A servo's output shaft turns the user's horn and the position sensor. Take the upper face of its top bearing (4 × 9 × 2.5) as zero. The horn has the standard 25-tooth, 4.9 mm spline and an M2.5 screw, and needs the shaft's tip at +4.0. A 3 mm bore bearing has its upper face at −8.8, and the sensor takes a 3 mm D shaft, flat 1 mm from the axis, from −13.7 to −16.3. Directly under the top bearing sits a drive gear 3.75 mm long; bearing and gear both come on from below. Another wheel, 8.8 mm across, turns 6.3 mm away between −8.35 and −6.65. The shaft passes on 1.08 N·m while the horn pulls sideways with 108 N at +3.0, and its upper end is exposed to damp. 5,000 a year, at low cost.

Cutting 25 small spline teeth on every shaft would be slow, so I have the shaft metal injection moulded with spline and sensor flat formed. Stainless 420 suits the exposed end and hardens to 48 HRC. Only what must fit is ground: the journals, the shoulders and the gear's seat.

Diameters fall from the spline downward, so everything slides on from below. The 4.005 mm journal is a press fit in the top bearing, which stops against the spline's underside. The gear sits on four flats, 3.5 mm across, on a 3.9 mm round. Even a plain 3.5 mm round would see only 16 × 1,080 / (π × 3.5³) = 128 MPa in torsion.

The neck is 3.4 mm, which clears the neighbouring wheel by 0.2 mm, and its shoulder stops 0.1 mm above the lower bearing as end play. That bearing slides on a 2.995 mm journal. The horn's thread is 4 mm deep, with 0.9 mm of wall under the spline's roots.

The model, in build123d:

```python
"""Output shaft, with z = 0 at the top bearing's upper face. The heights typed in below count from the servo's base, 26.7 lower."""

import math
from build123d import *

EDGE_BREAK = 0.1
LEAD_IN = 0.15
PRESS = 0.01
DECK = 17.9
OUTPUT_LOW = 20.45
DRIVE_AF = 3.5
DRIVE_D = 3.9
TOP_BEARING = (4, 9, 2.5)
LOW_BEARING = (3, 8, 2.5)
TOP_BEARING_LOW = 24.2
SPLINE_TEETH, SPLINE_D, SPLINE_ROOT_D, SPLINE_LAND = 25, 4.9, 4.3, 0.1  # 25T micro servo spline
SPLINE_LOW, SPLINE_TIP, SPLINE_CHAMFER = TOP_BEARING_LOW + TOP_BEARING[2], 30.7, 0.35
HORN_THREAD, HORN_PITCH, HORN_SINK_D = 2.5, 0.45, 2.8  # M2.5 horn screw
HORN_DEPTH, HORN_DRILL_DEPTH = 4, 5.2
NECK_D, END_PLAY = 3.4, 0.1  # the neck clears the neighbouring wheel and bears on the low bearing
TAIL, TAIL_FLAT, TAIL_FLAT_L = 10.6, 1, 2.8  # the flat, from the axis, turns the potentiometer
UP = (Align.CENTER, Align.CENTER, Align.MIN)


def level(z):
    return Plane.XY.offset(z)


def polar(r, degrees):
    return r * math.cos(math.radians(degrees)), r * math.sin(math.radians(degrees))


def turned(profile):
    """A solid of revolution about z, from radii and heights that rise."""
    with BuildPart() as solid:
        with BuildSketch(Plane.XZ):
            Polygon((0, profile[0][1]), *profile, (0, profile[-1][1]), align=None)
        revolve(axis=Axis.Z)
    return solid.part


def flats_outline(sides, across):
    """A square or hexagon with a flat toward x."""
    with BuildSketch() as outline:
        RegularPolygon(across / 2, sides, major_radius=False, rotation=180 / sides)
    return outline.sketch


def spline_outline():
    pitch, land = 360 / SPLINE_TEETH, math.degrees(SPLINE_LAND / SPLINE_D)
    tooth = [(SPLINE_ROOT_D, land - pitch / 2), (SPLINE_D, -land), (SPLINE_D, land), (SPLINE_ROOT_D, pitch / 2 - land)]
    with BuildSketch() as outline:
        Polygon(*(polar(d / 2, k * pitch + a) for k in range(SPLINE_TEETH) for d, a in tooth), align=None)
    return outline.sketch


OUTPUT_L = TOP_BEARING_LOW - OUTPUT_LOW
TAIL_Z, LOW_SHOULDER_Z, DRIVE_Z, JOURNAL_Z, TIP_Z = (z - SPLINE_LOW for z in (TAIL, DECK + END_PLAY, OUTPUT_LOW, TOP_BEARING_LOW, SPLINE_TIP))
LOW_JOURNAL_D, TOP_JOURNAL_D = LOW_BEARING[0] - PRESS / 2, TOP_BEARING[0] + PRESS / 2  # g5 slides, k5 is pressed
SHAFT_PROFILE = [(LOW_JOURNAL_D / 2 - 2 * LEAD_IN, TAIL_Z), (LOW_JOURNAL_D / 2, TAIL_Z + 2 * LEAD_IN), (LOW_JOURNAL_D / 2, LOW_SHOULDER_Z), (NECK_D / 2, LOW_SHOULDER_Z),
                 (NECK_D / 2, DRIVE_Z), (DRIVE_D / 2, DRIVE_Z + (DRIVE_D - NECK_D) / 2), (DRIVE_D / 2, JOURNAL_Z), (TOP_JOURNAL_D / 2, JOURNAL_Z + EDGE_BREAK), (TOP_JOURNAL_D / 2, 0)]

spline, square = spline_outline(), flats_outline(4, DRIVE_AF)
with BuildPart() as shaft:
    extrude(spline, amount=TIP_Z, dir=(0, 0, 1))
    Cone(SPLINE_D / 2 - SPLINE_CHAMFER + TIP_Z, SPLINE_D / 2 - SPLINE_CHAMFER, TIP_Z, align=UP, mode=Mode.INTERSECT)
    # Journals, the wheel's four flats and the potentiometer's flat
    add(turned(SHAFT_PROFILE))
    with BuildSketch(level(DRIVE_Z)):
        Circle(SPLINE_D / 2)
        add(square, mode=Mode.SUBTRACT)
    extrude(amount=OUTPUT_L, mode=Mode.SUBTRACT)
    with Locations((TAIL_FLAT, 0, TAIL_Z)):
        Box(NECK_D, NECK_D, TAIL_FLAT_L, align=(Align.MIN, Align.CENTER, Align.MIN), mode=Mode.SUBTRACT)
    with Locations((0, 0, TIP_Z)):
        CounterSinkHole(HORN_THREAD / 2, HORN_SINK_D / 2, HORN_DEPTH, 90)
        Hole((HORN_THREAD - HORN_PITCH) / 2, HORN_DRILL_DEPTH)

result = shaft.part
```
